Requirements for a small housing on the back of a welding clamp, which covers a lamp board and carries the cable plug. Datum: middle of the lower edge of the plastic base it closes against; x across, y up, depth outward from the base; sizes in mm.

- Base: 44 x 32, with two ribs 1.5 high whose outer edges are at x ±15.85.
- One M5 screw into a Ø9.5 post at x 10, y 8.7. The board, 1 thick, lies on the post at depth 10 and must be held down. It spans x ±15.4 and y 4 to 19, but is cut away below y 11.5 from x -15.4 to -3, beside the plug.
- Plug: M10 x 0.75 tail, pointing down, at x -9.5, depth 10. It has an O-ring 10 x 1 and a nut 12 across flats that nobody can hold once the plug is being tightened.
- Three 3 mm light pipes, Ø2.88 where they are pressed in, at y 16.5, x 4.5, 8.7 and 12.9, facing outward.
- Filled with resin after closing.
- A steel shelf lies above at y 22.1.
- Spatter, dust; 3,000 a year.

The resin does the sealing, so this need only be a stiff cup that holds plug, board and lamps in place while it cures. It is moulded in PBT-GF30 and parts at its open mouth.

It is 36 mm wide and 21 mm high, with 2 mm walls whose inner sides fit over the base's ribs. The plug's side is 19 mm deep to make room for the nut; the lamp side is 15.5 mm, which brings the light pipes close to the board.

A boss round the screw hole reaches in to depth 11 and presses the board on its post, so one screw holds both.

The lower wall is 3 mm thick to carry the plug. Its seat is faced and drilled after moulding, because a drafted wall would not give the O-ring a square face. The side wall stands 6.4 mm from the plug's axis. The nut's corners reach about 6.7 mm, so the wall keeps it from turning.

CAD program (FreeCAD, mm):

```python
"""Wiring box. x and y are those of the requirements; z points into the clamp, and the base's outer face (depth 0) lies at z = -6.5."""

import math

import FreeCAD as App
import Part
from FreeCAD import Vector

WALL = 2
MOULD_DRAFT = 0.6
FLOOR_R = 0.5  # round the far end of the deeper side, inside and outside
BASE_T = 6.5
POST_AT, POST_D, POST_H, POST_CLEAR = (10, 8.7), 9.5, 10, 5.4  # carries the board and the box
BOX_W, BOX_Y, BOX_DEPTHS, BOX_STEP_X, BOX_FLOOR = 36, (0.5, 21.5), (19, 15.5), 1, 3  # the box sits with its plug down and doesn't swivel
PLUG_X = -9.5
PLUG_Z = -16.5
PLUG_FACE = (15, 0.5)
PLUG_CLEAR = 10.1
PLUG_RING = (12.6, 0.75)  # seat of the O-ring under the collar
LAMPS, LAMP_D = [(4.5, 16.5), (8.7, 16.5), (12.9, 16.5)], 2.8
BOARD_T = 1
BOARD_Z = -BASE_T - POST_H - BOARD_T


def narrowing(z0, z1):
    """How far the mould's draft moves a wall inwards from z0 to z1."""
    return abs(z1 - z0) * math.tan(math.radians(MOULD_DRAFT))


def span(x0, x1, y0, y1, r, z):
    """A rectangular wire with round corners at height z."""
    up = Vector(0, 0, 1)
    return Part.Wire([
        Part.makeCircle(r, Vector(x0 + r, y0 + r, z), up, 180, 270),
        Part.makeLine(Vector(x0 + r, y0, z), Vector(x1 - r, y0, z)),
        Part.makeCircle(r, Vector(x1 - r, y0 + r, z), up, 270, 360),
        Part.makeLine(Vector(x1, y0 + r, z), Vector(x1, y1 - r, z)),
        Part.makeCircle(r, Vector(x1 - r, y1 - r, z), up, 0, 90),
        Part.makeLine(Vector(x1 - r, y1, z), Vector(x0 + r, y1, z)),
        Part.makeCircle(r, Vector(x0 + r, y1 - r, z), up, 90, 180),
        Part.makeLine(Vector(x0, y1 - r, z), Vector(x0, y0 + r, z)),
    ])


def drafted(x0, x1, y0, y1, r, z0, z1, end_r):
    """A prism from z0 to z1 that narrows by the mould's draft on its way; end_r rounds its far end."""
    d = narrowing(z0, z1)
    start = span(x0, x1, y0, y1, r, z0)
    end = span(x0 + d, x1 - d, y0 + d, y1 - d, r - d, z1)
    prism = Part.makeLoft([start, end], True, True)
    return prism.makeFillet(end_r, [e for e in prism.Edges if abs(e.CenterOfMass.z - z1) < 0.01])


def drafted_disc(at, d, z0, z1):
    """A round prism from z0 to z1 that narrows by the mould's draft on its way."""
    return Part.makeCone(d / 2, d / 2 - narrowing(z0, z1), abs(z1 - z0), Vector(*at, z0), Vector(0, 0, z1 - z0))


def box_body(inset, floor):
    """The box's outside, or with inset and floor the room in it."""
    deep, shallow = (inset - BASE_T - depth for depth in BOX_DEPTHS)
    body = drafted(inset - BOX_W / 2, BOX_W / 2 - inset, BOX_Y[0] + floor, BOX_Y[1] - inset, 0.8, -BASE_T, deep, FLOOR_R)
    x = BOX_STEP_X - inset
    step = Part.Face(Part.makePolygon([
        Vector(x, -BOX_W, deep),
        Vector(BOX_W, -BOX_W, deep),
        Vector(BOX_W, -BOX_W, shallow),
        Vector(x + narrowing(deep, shallow), -BOX_W, shallow),
        Vector(x, -BOX_W, deep),
    ])).extrude(Vector(0, 2 * BOX_W, 0))
    return body.cut(step)


def wiring_box_moulding():
    mouth = -BASE_T
    box = box_body(0, 0).cut(box_body(WALL, BOX_FLOOR))
    # boss that presses the board, and the lamps' holes
    box = box.fuse(drafted_disc(POST_AT, POST_D - 1, mouth - BOX_DEPTHS[1] + WALL, BOARD_Z)).removeSplitter()
    box = box.cut(drafted_disc(POST_AT, POST_CLEAR + 0.1, BOARD_Z, mouth - BOX_DEPTHS[1]))
    for at in LAMPS:
        box = box.cut(Part.makeCylinder(LAMP_D / 2, WALL, Vector(*at, mouth - BOX_DEPTHS[1])))
    return box


PLUG_Y = BOX_Y[0] + PLUG_FACE[1]

box = wiring_box_moulding()
plug_at = Vector(PLUG_X, PLUG_Y, PLUG_Z)
box = box.cut(Part.makeCylinder(PLUG_FACE[0] / 2, 1, plug_at, Vector(0, -1, 0)))
box = box.cut(Part.makeCylinder(PLUG_RING[0] / 2, PLUG_RING[1], plug_at, Vector(0, 1, 0)))
box = box.cut(Part.makeCylinder(PLUG_CLEAR / 2, BOX_FLOOR + 1, plug_at, Vector(0, 1, 0)))

result = box.removeSplitter()
Part.show(result)
```
